- One of four equal links that let a mower's cutting deck rise and fall while staying level.
- It joins two parallel steel pins, 5.94 mm across and 90 mm apart. All four links must agree closely in this length, or the deck binds.
- On each pin it has 6.6 mm of room between a plastic lug and the pin's head or clip.
- It swings from 13 degrees below level to 23 above. A second link runs parallel, 32 mm higher or lower.
- When the guard strikes a root, a link is pulled with 250 N or pushed with 190 N.
- It works dry, without grease, inside a closed housing.
- 400,000 a year.

Dry pivots on steel suggest acetal: it slides well and takes up little water. Moulding suits the number, but shrinkage would shift the distance between the eyes. So both eyes are reamed to 6.0 mm in one jig, which also sets the 90 mm. The play is 0.06 mm.

The link is a bar 12 mm wide and 6 mm thick with round ends. Pockets from both sides leave a web of 2.8 mm between two edges of about 2.4 mm. That keeps the thickness even, so the bar cools straight. The eyes stay solid, with 3 mm round each hole.

At an eye 36 mm² carry 250 N: 7 MPa, a small part of acetal's strength. Pushed, the bar would buckle sideways at about 320 N with free ends (101 mm⁴ over 90 mm), against 190 N. The gate lies at the middle of one side, away from the eyes.

The part in CadQuery (millimetres):

```python
"""Deck arm."""

import cadquery as cq

PIN_D = 6
ARM = 90
ARM_T = 6

pocket = (
    cq.Workplane("XY", origin=(0, 0, 1.4))
    .placeSketch(cq.Sketch().rect(ARM - 12, 7).vertices().fillet(2))
    .extrude(ARM_T - 1.4, taper=-3)
)

arm = (
    cq.Workplane("XY")
    .slot2D(ARM + 12, 12)
    .extrude(ARM_T / 2, both=True)
    .cut(pocket)
    .cut(pocket.mirror("XY"))
    .faces(">Z")
    .workplane(origin=(0, 0, 0))
    .pushPoints([(ARM / 2, 0), (-ARM / 2, 0)])
    .hole(PIN_D)  # reamed; the pins are 0.06 under
)

result = arm
```
